A painted sheet-steel cabinet door swings on two fixed steel pins, one above and one below. A bush at each pin keeps steel off steel and holds the door clear of the frame.

- Pins: Ø6. The lower one stands 20 mm out of the frame, the upper one 5 mm.
- The door has a reamed Ø8 hole in its top and bottom flanges, which are 1.5 mm thick. The flange's free edge is 7 mm from the hole's centre.
- The door is 298 mm high and its opening 303. It should stand on the lower bush, with about 1 mm of play above the upper one.
- The door weighs about 3 kg and is opened by hand, now and then.
- No greasing.
- 600 a year.

Brass runs dry on a steel pin, and a bush this small is turned complete from bar in one clamping.

The collar does the spacing. Two collars of 2 mm leave 303 − 298 − 4 = 1 mm of play. At Ø12 the collar stays 1 mm inside the flange's edge. The whole door on the lower collar gives 29 N on 73 mm² inside its chamfer, about 0.4 MPa.

The spigot is Ø8.05 for a press fit in the Ø8 hole. It is 3 mm long, so it passes right through the sheet and lengthens the bearing on the lower pin to 5 mm. The upper bush hangs 1 mm below the frame, so its pin, which stands out 5 mm, bears on 4 mm of it. The bore is 6.1, which lets the door swing freely even if the two pins are slightly out of line.

The part in build123d (millimetres):

```python
"""Hinge bush."""

import math
from build123d import *

LEAD_IN = 0.5


def tool_shape(cut):
    """What one feature of a cut takes away, as (radius, height) points."""
    r, top, z = cut.d / 2, cut.over, -cut.depth
    point = lambda d, z: [(d / 2, z), (0, z - d / 2 / math.tan(math.radians(cut.point / 2)))]
    mouth = [(0, top), (r + LEAD_IN, top), *([(r + LEAD_IN, 0)] if top else []), (r, -LEAD_IN)]
    if cut.kind == "drill":
        return [(0, top), *([(cut.sink / 2, 0), (r, r - cut.sink / 2)] if cut.sink else [(r, top)]), *point(cut.d, z)]
    if cut.kind == "tap":
        return [(0, top), (r, top), (r, z), (cut.core / 2, z), *point(cut.core, z - 2 * cut.pitch)]
    if cut.kind == "ream":
        return [*mouth, *point(cut.d, z - 1)]
    return [*(mouth if cut.kind == "seat" else [(0, top), (r, top)]), (r, z), (0, z)]


def turned(points, axis=Plane.XY):
    """A round solid about a plane's normal, from (radius, height) points; a third number rounds that corner."""
    return Solid.revolve(Plane(axis.origin, axis.x_dir, -axis.y_dir) * outline(points), 360, Axis(axis.origin, axis.z_dir))


def outline(points):
    """A face through (x, y) points; a third number rounds that corner."""
    face = Face(Wire.make_polygon([p[:2] for p in points]))
    for x, y, r in [p for p in points if len(p) == 3]:
        face = face.fillet_2d(r, [face.vertices().sort_by_distance((x, y, 0))[0]])
    return face if face.normal_at().Z > 0 else -face


def machine(*cuts):
    """Takes the cuts out of the part that is being built."""
    add([turned(tool_shape(cut)).moved(place) for cut in cuts for place in places(cut)], mode=Mode.SUBTRACT)


def places(cut, lift=0.0):
    """Where the features of a cut lie; lift is along the face's normal."""
    return [cut.face.location * Pos(u, v, lift) for u, v in cut.at]


HINGE_PIN = 6
BUSH_D = 8
HINGE_BUSH = [(12, 2), (BUSH_D + 0.05, 3)]


def stepped(steps, bore=0, z=0, edge=LEAD_IN):
    """The section of a shaft of (diameter, length) steps from z upward, with both ends chamfered."""
    points = [(bore / 2, z), (steps[0][0] / 2 - edge, z)]
    for k, (d, length) in enumerate(steps):
        points += [(d / 2, z + edge * (k == 0)), (d / 2, z + length - edge * (k == len(steps) - 1))]
        z += length
    return points + [(steps[-1][0] / 2 - edge, z), (bore / 2, z)]


steps = HINGE_BUSH
bore = HINGE_PIN + 0.1
z = 0
cuts = ()
edge = 0.3

with BuildPart() as piece:
    add(turned(stepped(steps, bore, z, edge)))
    machine(*cuts)

result = piece.part
```
